This compound gear takes the drive from an actuator's motor to the next gear. It turns on a fixed, hardened Ø2.97 axle at 1,430 rpm.

All positions run from the housing's boss face:
- A 0.2 mm shim lies on that face, and another on the cover's boss face at 9.9 mm.
- The motor's pinion spans -0.3 to 4.2 mm: 12 teeth, module 0.5, profile shift +0.4, axis 12 mm away.
- The next wheel spans 4.7 to 9.2 mm: 36 teeth, module 0.6, shift -0.4, axis 14.4 mm away.

Pressure angle is 20°. The two stages each reduce 3:1. Torque is 0.27 N m running and 0.40 N m at the motor's current limit, both ways. The gearbox is sealed and greased, and the cost aim leaves no room for separate bearings. Quantity: 20,000 a year.

With 3:1 in each stage, the gear needs 36 teeth of module 0.5 towards the motor and 12 teeth of module 0.6 towards the next wheel. The wheel is shifted -0.4 and the pinion +0.4, opposite to their mates, so both pairs run at standard centres. Twelve teeth need about +0.3 to escape undercutting.

The wheel is 3.5 mm wide, inside the motor pinion's width. The small pinion is 5.6 mm long and covers its 4.5 mm mate even when the gear floats. Together they make 9.1 mm, which leaves 0.4 mm of end play between the shims.

Both sets of teeth are straight and step down in one direction, so a powder press forms them in one piece. The steel is sintered, its Ø3 bore sized, which keeps the pores open, then hardened and filled with oil to serve as the bearing. At 0.40 N m the teeth press the bore with at most 165 N / (3 x 9.1) = 6 MPa.

The part in CadQuery (millimetres):

```python
"""First gear.

z = 0 is the small pinion's free end, 9.5 mm from the housing's boss face when the end play is shared equally; z runs toward that face.
"""

from math import acos, cos, degrees, pi, radians, sin, tan
import cadquery as cq


def polar(radius, angle):
    return (radius * cos(radians(angle)), radius * sin(radians(angle)))


STAGE_1 = (0.5, 12, 36, 3.5)
STAGE_2 = (0.6, 12, 36, 4.5)
PRESSURE_ANGLE, SHIFT, BACKLASH = 20, 0.4, 0.05
PINION_ADDENDUM = 0.9
GEAR_BORE = 3
PINION_2_L = 5.6


def gear_outline(stage, pinion):
    """Involute teeth with the first on +x; pinions are shifted outward and wheels inward."""
    module, teeth = stage[0], stage[1] if pinion else stage[2]
    shift, addendum = (SHIFT, PINION_ADDENDUM) if pinion else (-SHIFT, 1)
    pitch, pressure = module * teeth / 2, radians(PRESSURE_ANGLE)
    base, tip, root = pitch * cos(pressure), pitch + module * (addendum + shift), pitch + module * (shift - 1.25)
    thickness = module * (pi / 2 + 2 * shift * tan(pressure)) - BACKLASH

    def half_angle(radius):
        angle = acos(min(base / radius, 1))
        return degrees(thickness / (2 * pitch) + tan(pressure) - pressure - tan(angle) + angle)

    foot = root + 0.2 * module
    radii = [foot + (tip - foot) * k / 4 for k in range(5)]
    outline = cq.Workplane("XY").moveTo(*polar(foot, -half_angle(foot)))
    for tooth in range(teeth):
        middle, step = 360 * tooth / teeth, 360 / teeth
        rise = [polar(r, middle - half_angle(r)) for r in radii]
        fall = [polar(r, middle + half_angle(r)) for r in reversed(radii)]
        outline = (
            outline.spline(rise[1:], includeCurrent=True)
            .threePointArc(polar(tip, middle), fall[0])
            .spline(fall[1:], includeCurrent=True)
            .threePointArc(polar(root, middle + step / 2), polar(foot, middle + step - half_angle(foot)))
        )
    return outline.close()


wheel_stage = STAGE_1
pinion_stage = STAGE_2
pinion_length = PINION_2_L

wheel = gear_outline(wheel_stage, pinion=False).extrude(wheel_stage[3]).translate((0, 0, pinion_length))

result = (
    gear_outline(pinion_stage, pinion=True)
    .extrude(pinion_length)
    .union(wheel)
    .faces("<Z")
    .workplane(origin=(0, 0, 0))
    .hole(GEAR_BORE)
)
```
